- Fixed root of a hanging robot arm, and a purged room for its cables.
- Datum: turning axis and mounting face, z away from the face.
- Mounting: flat steel plate with eight M20 threads, in pairs 68 mm apart, 305 mm out on the four diagonals; two 12 mm dowels on a diagonal, 325 mm out. Screws go in from the arm's side.
- Reducer at z = 230: flange 347, pilot 306 × 56 deep, sixteen M10 screws on 326.
- A 40 mm stop post at x = −215, its free length starting at z = 250, is hit with 23 kN.
- Connector panel 260 × 192, upright, at x = −450. Purge valve, M20 × 1.5, on the +x side. Cable hook, M12, in the room's ceiling at x = −182, y = 52.
- Load: 520 kg hanging, 3.5 kN m tipping at rest and 9 kN m from the shoulder drive's peak torque, 4.9 kN m twist.
- Solvent vapour outside. 40 a year.

This is a flange, a bearing seat and a hollow box in one, which suits a sand casting with a single core. Ductile iron gives stiffness and strong threads, and it survives the blow on the stop.

The body runs from a rounded square at the flange to a round top, so the load spreads toward the corner screws. Four pockets cut into the corners let the M20 screws in from the side; the flange is 30 mm thick under their heads. The worst screw sees only about 3.5 kN from weight and tipping at rest, and about 8 kN under the shoulder drive's peak torque.

Walls are 12 mm in the body, measured level, which is 10 to 11 mm square to its slope, and 10 mm in the connector box. Under the reducer the wall thickens to a 42 mm ring, deep enough for the M10 threads, and the 306 mm seat is bored. The stop has its own block with a socket 50 mm deep. The socket's floor lies level with the room's ceiling at z = 200, so the pillar under it is 60 mm wide, which leaves 10 mm of iron round the floor. With a pillar only as wide as the socket, 40 mm, no wall would be left between the two toward the reducer, and the purged room would leak into the socket.

The room stays open toward the mounting plate, which closes it. That opening also carries the core.

The model, in build123d:

```python
"""Base."""

import math
from collections import namedtuple
from build123d import *

LEAD = 0.5  # lead-in chamfer
DRILL_POINT = 0.3  # length of a drill's cone, in diameters
DRAFT = 1.5
PITCH = {3: 0.5, 4: 0.7, 5: 0.8, 6: 1, 8: 1.25, 10: 1.5, 12: 1.75, 16: 2, 20: 2.5, 50: 1.5}  # ISO 261
CLEAR = {3: 3.4, 4: 4.5, 5: 5.5, 6: 6.6, 8: 9, 10: 11, 12: 13.5, 16: 17.5, 20: 22}  # ISO 273
SUNK_HEAD = 2.24
SUNK = 0.3
Turned = namedtuple("Turned", "outer inner", defaults=[()])  # (diameter, z) along the outside and along the bore
Holes = namedtuple("Holes", "kind face spots d depth through fine drilled", defaults=[False, None, None])  # kind: drill, tap, ream, flat or countersink; fine: its pitch


def steps(z, *runs):
    """(diameter, z) corners of a stepped shaft or bore that starts at z; each run is a diameter and where it ends."""
    ends = [z, *(end for _, end in runs)]
    return [(d, at) for (d, _), a, b in zip(runs, ends, ends[1:]) for at in (a, b)]


def polar(radius, *angles):
    return [(radius * math.cos(math.radians(a)), radius * math.sin(math.radians(a))) for a in angles]


def circle_of(count, pcd, first=0):
    return polar(pcd / 2, *(first + 360 * k / count for k in range(count)))


def grid(xs, ys):
    return [(x, y) for x in xs for y in ys]


def facing(way, x=0, y=0, z=0):
    """The plane through a point that looks along +X, -X, +Y, -Y, +Z or -Z."""
    normal = [(way[1] == axis) * (1 if way[0] == "+" else -1) for axis in "XYZ"]
    return Plane((x, y, z), (0, 1, 0) if way[1] == "X" else (1, 0, 0), normal)


def oblong(x0, x1, y0, y1, radius):
    return [(x0, y0, radius), (x1, y0, radius), (x1, y1, radius), (x0, y1, radius)]


def rounded_face(corners, inset=0, plane=Plane.XY):
    """A convex outline of (x, y, corner radius), counter-clockwise, drawn in by inset."""
    points, edges = [Vector(x, y) for x, y, _ in corners], []
    for k, (_, _, radius) in enumerate(corners):
        come, go = (points[k] - points[k - 1]).normalized(), (points[(k + 1) % len(points)] - points[k]).normalized()
        first, last = Vector(come.Y, -come.X), Vector(go.Y, -go.X)
        middle = (first + last).normalized()
        centre = points[k] - middle * (radius / middle.dot(first))
        edges.append(Edge.make_three_point_arc(*(centre + way * (radius - inset) for way in (first, middle, last))))
    lines = [Edge.make_line(a @ 1, b @ 0) for a, b in zip(edges, edges[1:] + edges[:1])]
    return plane * Face(Wire([edge for pair in zip(edges, lines) for edge in pair]))


CENTRE = [(0, 0)]
ZERO_D, ZERO_DEPTH = 5, 8


def pitch_of(holes):
    return holes.fine or PITCH[holes.d]


def zero_hole(face):
    """Each joint has one in either link. A two-pin gauge enters both only at the joint's zero, where the encoder is mastered."""
    return Holes("ream", face, CENTRE, ZERO_D, ZERO_DEPTH, drilled=ZERO_DEPTH)


Reducer = namedtuple("Reducer", "od flange pilot depth out_d out_z bore screw spots out_screw out_spots ratio")
J1_UNIT = Reducer(347, 26, 306, 56, 280, 45, 110, 10, circle_of(16, 326, 11.25), 16, circle_of(8, 240, 22.5), 35)
Stop = namedtuple("Stop", "name d socket boss point", defaults=[0])  # point: the drill's cone under a reamed socket
MAIN_STOP = Stop("Stop", 40, 50, 76)
STOP_H = 50
STOP_SCREW = (8, 110)


def stop_holes(stop, face, spots):
    """The threads in the floors of the sockets."""
    return Holes("tap", face.offset(-stop.socket), spots, STOP_SCREW[0], STOP_SCREW[1] + stop.point - stop.socket - STOP_H + 3)


def stop_sockets(stop, holes):
    return [(Plane(holes.face.location * Pos(x, y, stop.socket)), [(stop.d, stop.socket)]) for x, y in holes.spots]


BASE_HALF, BASE_FLAT, BASE_FLANGE, BASE_H, BASE_WALL = 305, 185, 32, 230, 10
BASE_FOOT, BASE_FOOT_R, BASE_TOP_D, BASE_CONE_H, BASE_CEILING = 570, 170, 440, 175, 200
POCKET_AT, POCKET_W, BASE_BOLT_AT = 262, 130, 305
BOX_X, BOX_W, BOX_H, BOX_MOUTH = -450, 270, 200, (220, 150)
BASE_SPOTS = [tuple(Vector(BASE_BOLT_AT, side).rotate(Axis.Z, 45 + 90 * k))[:2] for k in range(4) for side in (-34, 34)]
BASE_DOWELS = polar(BASE_BOLT_AT + 20, 45, 225)
BOX_SPOTS = grid((-121, 121), (-50, 50)) + grid((-60, 60), (-87, 87))
J1_STOP_AT, J1_STOP_Z, VALVE_BOSS, PURGE_Z = 215, 250, 302, 62
BASE_LAND, BASE_POST, VALVE_THREAD = (350, 2), (-182, 52), (20, 1.5)
POST_D = 12
BASE_HOLES = {
    "bolts": Holes("drill", facing("+Z", z=BASE_FLANGE - 2), BASE_SPOTS, CLEAR[20], BASE_FLANGE - 2, True),
    "seats": Holes("flat", facing("+Z", z=BASE_FLANGE), BASE_SPOTS, 36, 2),
    "dowels": Holes("ream", facing("-Z"), [(x, -y) for x, y in BASE_DOWELS], 12, BASE_FLANGE, True),
    "reducer": Holes("tap", facing("+Z", z=BASE_H), J1_UNIT.spots, J1_UNIT.screw, 22),
    "stop": stop_holes(MAIN_STOP, facing("+Z", z=J1_STOP_Z), [(-J1_STOP_AT, 0)]),
    "zero": zero_hole(facing("+Y", 0, BASE_TOP_D / 2, 215)),
    "post": Holes("tap", facing("+Z", z=BASE_H - BASE_LAND[1]), [BASE_POST], POST_D, BASE_H - BASE_LAND[1] - BASE_CEILING, True),
    "plate": Holes("tap", facing("-X", BOX_X, 0, BOX_H / 2), BOX_SPOTS, 6, 12),
    "valve": Holes("tap", Plane((VALVE_BOSS - PURGE_Z * math.tan(math.radians(DRAFT)), 0, PURGE_Z), (0, 1, 0), (1, 0, math.tan(math.radians(DRAFT)))), CENTRE, VALVE_THREAD[0], 20, fine=VALVE_THREAD[1], drilled=48)}


def led_in(shape):
    """The outside and the bore of a turned piece, with a lead-in chamfer on each square outer corner."""
    def broken(line, way):
        line, out = [(line[0][0] - way * 9, line[0][1]), *line, (line[-1][0] - way * 9, line[-1][1])], []
        for (d0, z0), (d, z), (d1, z1) in zip(line, line[1:], line[2:]):
            if way < 0 and d <= 16 and line[0][1] < z < line[-1][1]:  # a drilled way between two seats
                out.append((d, z))
            elif z0 == z and d1 == d and way * (d - d0) > 3 * LEAD:
                out += [(d - 2 * way * LEAD, z), (d, z + LEAD)]
            elif z1 == z and d0 == d and way * (d - d1) > 3 * LEAD:
                out += [(d, z - LEAD), (d - 2 * way * LEAD, z)]
            else:
                out.append((d, z))
        return out
    return Turned(broken(shape.outer, 1), broken(shape.inner, -1) if shape.inner else ())


def half_section(shape, plane=Plane.XY, lead=True):
    """Half the section of a round piece about the plane's normal."""
    outer, inner = led_in(shape) if lead else shape
    inner = inner or [(0, outer[0][1]), (0, outer[-1][1])]
    return Face(Wire.make_polygon([plane.from_local_coords((d / 2, 0, z)) for d, z in (*outer, *inner[::-1])]))


def turn(shape, plane=Plane.XY, mode=Mode.ADD, lead=True):
    revolve(half_section(shape, plane, lead), Axis(plane.origin, plane.z_dir), mode=mode)


def boss(plane, d, z0, z1, draft=0, mode=Mode.ADD):
    """A round boss from z0 to z1 on the plane's normal; d holds at z1, and it widens toward z0 by its draft."""
    turn(Turned([(d + 2 * abs(z1 - z0) * math.tan(math.radians(draft)), z0), (d, z1)]), plane, mode, lead=False)


def seat(plane, *runs):
    """A stepped bore under a face, with a lead-in; each run is a diameter and its depth."""
    line = steps(0, *((d, -depth) for d, depth in runs))
    mouth = line[0][0]
    turn(Turned([(mouth + 2 * LEAD, 1), (mouth + 2 * LEAD, 0), (mouth, -LEAD), *line[1:]]), plane, Mode.SUBTRACT, lead=False)


def drilled_depth(holes):
    """How deep the drill's full diameter goes: past a blind thread or reamed length."""
    past = 3 * pitch_of(holes) if holes.kind == "tap" else 2 * (holes.kind == "ream")
    return holes.drilled or holes.depth + past * (not holes.through)


def sunk_mouth(d):
    return SUNK_HEAD * d + 2 * SUNK


def sink(groups):
    """Cuts groups of holes into the piece in work."""
    for holes in groups.values() if isinstance(groups, dict) else groups:
        line = steps(0.5, (holes.d, -holes.depth - 0.5 * holes.through))
        if holes.kind == "countersink":
            mouth, way_in = sunk_mouth(holes.d), CLEAR[holes.d]
            line = [(mouth + 1, 0.5), *steps((way_in - mouth) / 2, (way_in, line[-1][1]))]
        if holes.kind == "drill" and not holes.through:
            line.append((0, -holes.depth - DRILL_POINT * holes.d))
        if drilled_depth(holes) > holes.depth:
            line += steps(-holes.depth, (holes.d - (pitch_of(holes) if holes.kind == "tap" else 0.2), -drilled_depth(holes)))
        cutter = Solid.revolve(half_section(Turned(line), lead=False), 360, Axis.Z)
        add([holes.face.location * Pos(x, y) * cutter for x, y in holes.spots], mode=Mode.SUBTRACT)


def drafted(corners, plane, height, draft=DRAFT, inset=0):
    """That outline, raised along the plane's normal (or against it) with draft."""
    lean = abs(height) * math.tan(math.radians(draft))
    return Solid.make_loft([rounded_face(corners, inset, plane).outer_wire(), rounded_face(corners, inset + lean, plane.offset(height)).outer_wire()], ruled=True)


def octagon(half, flat, radius):
    return [(*tuple(Vector(half, side * flat).rotate(Axis.Z, 90 * k))[:2], radius) for k in range(4) for side in (-1, 1)]


def base_cone(inset, z0):
    """The base's body, from a rounded square at the flange to a round top."""
    foot, top = BASE_FOOT / 2, BASE_TOP_D / 2 + 1
    low = rounded_face(oblong(-foot, foot, -foot, foot, BASE_FOOT_R), inset, Plane.XY.offset(z0))
    high = rounded_face(oblong(-top, top, -top, top, top - 10), inset, Plane.XY.offset(BASE_CONE_H))
    return low, high, oblong(-top, top, -top, top, top - 10)


def base_pockets(grow):
    corners = oblong(POCKET_AT, 2 * POCKET_AT, -POCKET_W / 2, POCKET_W / 2, 16)
    return [Rot(0, 0, 45 + 90 * k) * drafted(corners, Plane.XY.offset(BASE_FLANGE - 4 * grow), BASE_H, -2, -grow) for k in range(4)]


def base_skin(stock=0):
    low, high, top = base_cone(0, BASE_FLANGE)
    with BuildPart() as skin:
        add(drafted(octagon(BASE_HALF, BASE_FLAT, 20), Plane.XY.offset(-stock), BASE_FLANGE + stock, inset=-stock * math.tan(math.radians(DRAFT))))
        loft([low, high], ruled=True)
        add(drafted(top, Plane.XY.offset(BASE_CONE_H), BASE_H - BASE_LAND[1] - BASE_CONE_H))
        boss(Plane.XY, BASE_LAND[0] - stock / 20, BASE_CEILING, BASE_H + stock, DRAFT)
        boss(facing("+Z", -J1_STOP_AT), MAIN_STOP.boss, BASE_CONE_H, J1_STOP_Z, DRAFT)  # block of the J1 stop
        add(base_pockets(0), mode=Mode.SUBTRACT)
        with BuildSketch(Plane.YZ.offset(BOX_X - 2.5 * stock)) as box:  # connector box
            lean = BOX_H * math.tan(math.radians(DRAFT))
            Polygon((-BOX_W / 2 - lean, -stock), (BOX_W / 2 + lean, -stock), (BOX_W / 2, BOX_H), (-BOX_W / 2, BOX_H), align=None)
            fillet(box.vertices().group_by(Axis.Y)[-1], 26)
        extrude(amount=-BOX_X + 2.5 * stock - BASE_TOP_D / 2 + 70)
        add(drafted(oblong(BASE_TOP_D / 2, VALVE_BOSS, -28, 28, 8), Plane.XY, PURGE_Z + 28))  # boss of the purge valve
    return skin.part


def base_room(stock=0):
    low, high, top = base_cone(BASE_WALL + 2, BASE_FLANGE)
    with BuildPart() as room:
        loft([low, high], ruled=True)
        extrude(low, BASE_FLANGE + stock + 1, dir=(0, 0, -1))
        add(drafted(top, Plane.XY.offset(BASE_CONE_H), BASE_CEILING - BASE_CONE_H, inset=BASE_WALL + 2))
        add(base_pockets(BASE_WALL), mode=Mode.SUBTRACT)
        with BuildSketch(facing("+X", BOX_X + 20, 0, BOX_H / 2)):
            RectangleRounded(BOX_W - 2 * BASE_WALL, BOX_H - 2 * BASE_WALL, 18)
        extrude(amount=-BOX_X - BASE_TOP_D / 2 + 60)
        with BuildSketch(facing("+X", BOX_X + 20, 0, BOX_H / 2)):
            RectangleRounded(*BOX_MOUTH, 10)
        extrude(amount=-21 - 3 * stock)
        boss(Plane.XY, J1_UNIT.od, BASE_CEILING - 12, BASE_H, mode=Mode.SUBTRACT)  # ring for the reducer's screws
        boss(facing("+Z", -J1_STOP_AT), MAIN_STOP.d + 2 * BASE_WALL, BASE_CONE_H, BASE_H, mode=Mode.SUBTRACT)  # pillar that keeps a wall round the stop's socket
        boss(Plane.XY, J1_UNIT.pilot - 2 * stock, BASE_CONE_H - 10, BASE_H + stock + 1)
    return room.part


BASE_SEAT = (J1_UNIT.pilot, BASE_H - BASE_CEILING + 13)
BASE_SOCKETS = stop_sockets(MAIN_STOP, BASE_HOLES["stop"])

with BuildPart() as base:
    add(base_skin())
    add(base_room(), mode=Mode.SUBTRACT)
    seat(facing("+Z", z=BASE_H), BASE_SEAT)
    for face, runs in BASE_SOCKETS:
        seat(face, *runs)
    sink(BASE_HOLES)

result = base.part
```
